This part closes the front of a travelling boom, carries the tool and anchors the drive belt. 400 a year.

Datum: middle of the boom's lower edge (Y, Z). The boom is 90 wide, 94 high.
- Boom: M5 threads at (21.5, 55.5), (25, 18.5), (-37.5, 87.5), (-37.5, 6.5); 5 mm dowels standing out 7 mm at (38, 5.5), (38, 88.5).
- Belt: an M10 screw at (35.5, 47) pulls inward with 2.4 kN and is tightened from the front.
- Tool, up to 60 kg at 5 m/s² upright: M6 with 9 mm sleeve seats in a 20 mm cross round (0, 35); M8 at Y 35 and -30, Z 15 and 80. Nothing may stand proud there.
- Cover strip, 63 x 0.2, lying on the boom's top and running 9 mm past its end; a 60 x 10 x 4 bar must press it down.
- Two rubber buffers, 7.6 mm across and 8 long, facing back at (±28, 103), 2 mm proud.

Headroom: Z 115.

Almost everything here is a hole in one of two parallel faces, so the plate is milled from 6061-T6 and anodised.

20 mm of thickness gives the M8 tool screws 2.5 diameters of thread. It also buries the M10 head in a 10.5 mm counterbore with 9.5 mm of metal beneath. That screw pulls the plate onto the boom, so the four M5 screws carry only the tool: 60 × 14.8 = 890 N. Their heads are sunk too.

One dowel enters a hole and the other a slot pointing at it, so plates interchange.

The plate is 108 mm high, 14 mm above the boom, to hold the buffers in 6 mm deep holes, which at 7 mm across squeeze the rubber by 0.6 mm. Below them a pocket, 68 x 4.5 mm and 10 mm deep, takes the strip's end and its bar with 0.3 mm to spare. Two M4 set screws from above press on the bar, so the strip can be drawn straight and clamped last.

The part in CadQuery (millimetres):

```python
"""Front plate."""

import cadquery as cq

CLEAR = {5: 5.5, 10: 11.0}
COUNTERBORE = {5: (9.5, 5.5), 10: (17.0, 10.5)}  # diameter, depth
SLEEVE_SEAT = (9.0, 2.1)  # 9 H7, for centring sleeve ZBH-9
DOWEL_D = 5.0
DOWEL_SLOT = (7.0, 5.03)  # of each pair one dowel slips into a 5 H7 hole, the other into a slot, 5 E8 wide, that points at it
BOOM_W = 90.0
BOOM_H = 94.0
BOOM_R = 2.0
PORTS = [(21.5, 55.5), (25.0, 18.5), (-37.5, 87.5), (-37.5, 6.5)]  # y, z of the end plate's M5 screws
BOOM_DOWELS = [(38.0, 5.5), (38.0, 88.5)]
PLATE_T, PLATE_H = 20.0, 108.0
BELT_Z = BOOM_H / 2
TENSION_Y = 35.5
TOOL_Z, TOOL_PITCH = 35.0, 20.0
TOOL_HOLES = [(0, TOOL_Z)] + [(TOOL_PITCH * a, TOOL_Z + TOOL_PITCH * b) for a, b in ((0, 1), (1, 0), (0, -1), (-1, 0))]
SQUARE_HOLES = [(y, z) for y in (35.0, -30.0) for z in (15.0, 80.0)]
PLATE_DOWEL_DEPTH = 8.0
BUFFER_D = 7.0
BUFFER_PROUD = 2.0
BUFFER_Y = 28.0
BUFFER_Z = 103.0
BUFFER_L = 8.0
POCKET_W, POCKET_H, POCKET_R = 68.0, 4.5, 2.1  # takes the strip's end and its clamp bar
POCKET_DEPTH = 10.0
SET_X = 5.0
SET_Y = 20.0

plate = (
    cq.Workplane("XY", origin=(-PLATE_T, 0, 0))
    .box(PLATE_T, BOOM_W, PLATE_H, centered=(False, True, False))
    .edges("|X")
    .fillet(BOOM_R)
)

# Holes from the face at -PLATE_T
plate = (
    plate.copyWorkplane(cq.Workplane("YZ", origin=(-PLATE_T, 0, 0)))
    .pushPoints(PORTS)
    .circle(COUNTERBORE[5][0] / 2)
    .cutBlind(COUNTERBORE[5][1])
    .pushPoints([(TENSION_Y, BELT_Z)])
    .circle(COUNTERBORE[10][0] / 2)
    .cutBlind(COUNTERBORE[10][1])
    .pushPoints(TOOL_HOLES)
    .circle(SLEEVE_SEAT[0] / 2)
    .cutBlind(SLEEVE_SEAT[1])
    .pushPoints(PORTS)
    .circle(CLEAR[5] / 2)
    .cutBlind(PLATE_T)
    .pushPoints([(TENSION_Y, BELT_Z)])
    .circle(CLEAR[10] / 2)
    .cutBlind(PLATE_T)
    .pushPoints(TOOL_HOLES)
    .circle(6 / 2)
    .cutBlind(PLATE_T)
    .pushPoints(SQUARE_HOLES)
    .circle(8 / 2)
    .cutBlind(PLATE_T)
)

# Dowels and buffers, from the face at x = 0
plate = (
    plate.copyWorkplane(cq.Workplane("YZ"))
    .pushPoints(BOOM_DOWELS[:1])
    .slot2D(*DOWEL_SLOT, angle=90)
    .cutBlind(-PLATE_DOWEL_DEPTH)
    .pushPoints(BOOM_DOWELS[1:])
    .circle(DOWEL_D / 2)
    .cutBlind(-PLATE_DOWEL_DEPTH)
    .pushPoints([(-BUFFER_Y, BUFFER_Z), (BUFFER_Y, BUFFER_Z)])
    .circle(BUFFER_D / 2)
    .cutBlind(-(BUFFER_L - BUFFER_PROUD))
)

pocket = (
    cq.Workplane("YZ", origin=(0, 0, BOOM_H + POCKET_H / 2))
    .rect(POCKET_W, POCKET_H)
    .extrude(-POCKET_DEPTH)
    .edges("|X")
    .fillet(POCKET_R)
)
plate = plate.cut(pocket)

# Set screws, from the top into the pocket
result = (
    plate.copyWorkplane(cq.Workplane("XY", origin=(0, 0, PLATE_H)))
    .pushPoints([(-SET_X, -SET_Y), (-SET_X, SET_Y)])
    .circle(4 / 2)
    .cutBlind(-(PLATE_H - BOOM_H - POCKET_H))
)
```
